Twelve a year are needed of this cross-member, which works in pairs above and below a rover's central 50 mm square tube and holds a spring damper at each end. From the middle of the tube's face, x across and y along the tube, it is held by four M4 screws at x, y = ±15 mm, and two M5 screws at x = ±15, y = 0 pass through the upper one of each pair; its ends bolt to blocks 18 mm wide centred at x = ±191, with M3 bolts at y = -9.5 and -0.5, on faces that lie 17.5 mm nearer the tube's axis than the tube's own face. Each damper's spring pushes with up to 132 N, taken as straight up, at x = ±191, y = 13, and the damper must swing freely in its block beyond y = 4.

Two members that start 50 mm apart and close to 15 mm at the tips work partly as a truss. At the tube's edge the damper's moment is 132 N × 166 mm = 21.9 N m. Over the 55 mm between the two sheets' middles this becomes a push and a pull of about 400 N, under 2 MPa in a 50 × 5 mm strip. No diagonals join the sheets, so they also bend, and that stresses them more. Even if each bore half the load alone, as a plain cantilever from its screws at x = ±15, where three holes leave 35.5 mm of its width, 66 N × 176 mm = 11.6 N m on a section modulus of 35.5 × 5² / 6 = 148 mm³ would give 79 MPa, under two thirds of 5052-H32's proof stress of at least 130 MPa.

At twelve a year, laser-cut 5052-H32 sheet with four press-brake bends needs no special tooling. The bends lie at x = ±45 and ±170 with an 8 mm inside radius, so the slope between them is only 8°. The middle and both tips stay flat for their joints.

The strip keeps its full 50 mm width to x = 105, then tapers to an 18 mm pad that ends at y = 4, which leaves the damper's fork open. The screw holes have clearance, 4.5 mm for M4, so the bent part still goes on.

The part in CadQuery (millimetres):

```python
"""Bow."""

import cadquery as cq

SPINE = 50
BOW_T, BOW_R, BOW_W, BOW_HALF, BOW_FLAT, BOW_KNEE, BOW_TAPER = 5, 8, 50, 200, 45, 170, 105
BOW_SCREW = 15
TIP_W = 18
TIP_H = 15
TIP_Y = -14
TIP_PAD = 18
TIP_X = BOW_HALF - TIP_W / 2
TIP_BOLTS = (4.5, 13.5)
BOW_DROP = (SPINE - TIP_H) / 2
CLEAR = {3: 3.4, 4: 4.5, 5: 5.5, 6: 6.6}
SIDES = (-1, 1)


def grid(a, b):
    return [(i * a / 2, j * b / 2) for i in SIDES for j in SIDES]


def folded(path, thickness, radius, width):
    """A strip with its width along y, bent along its middle line in the XZ plane."""
    line = cq.Wire.makePolygon([cq.Vector(x, 0, z) for x, z in path]).fillet(radius + thickness / 2)
    (x0, z0), (x1, z1) = path[:2]
    start = cq.Plane(origin=(x0, 0, z0), xDir=(0, 1, 0), normal=(x1 - x0, 0, z1 - z0))
    return cq.Workplane(start).rect(width, thickness).sweep(line)


BOW_PATH = [(s * x, BOW_T / 2 - z) for s in SIDES for x, z in ((BOW_FLAT, 0), (BOW_KNEE, BOW_DROP), (BOW_HALF, BOW_DROP))[::s]]
BOW_EDGE = [(BOW_TAPER, -BOW_W / 2), (BOW_HALF - TIP_W, TIP_Y), (BOW_HALF, TIP_Y), (BOW_HALF, TIP_Y + TIP_PAD), (BOW_HALF - TIP_W, TIP_Y + TIP_PAD), (BOW_TAPER, BOW_W / 2)]
BOW_OUTLINE = BOW_EDGE + [(-x, y) for x, y in BOW_EDGE[::-1]]
BOW_HOLES = [(x, y, CLEAR[4]) for x, y in grid(2 * BOW_SCREW, 2 * BOW_SCREW)] + [(s * BOW_SCREW, 0, CLEAR[5]) for s in SIDES]
BOW_HOLES += [(s * TIP_X, TIP_Y + y, CLEAR[3]) for s in SIDES for y in TIP_BOLTS]

outline = cq.Workplane("XY").polyline(BOW_OUTLINE).close()
for x, y, d in BOW_HOLES:
    outline = outline.moveTo(x, y).circle(d / 2)

bow = folded(BOW_PATH, BOW_T, BOW_R, BOW_W + 2).intersect(outline.extrude(BOW_DROP + BOW_T, both=True))

result = bow
```
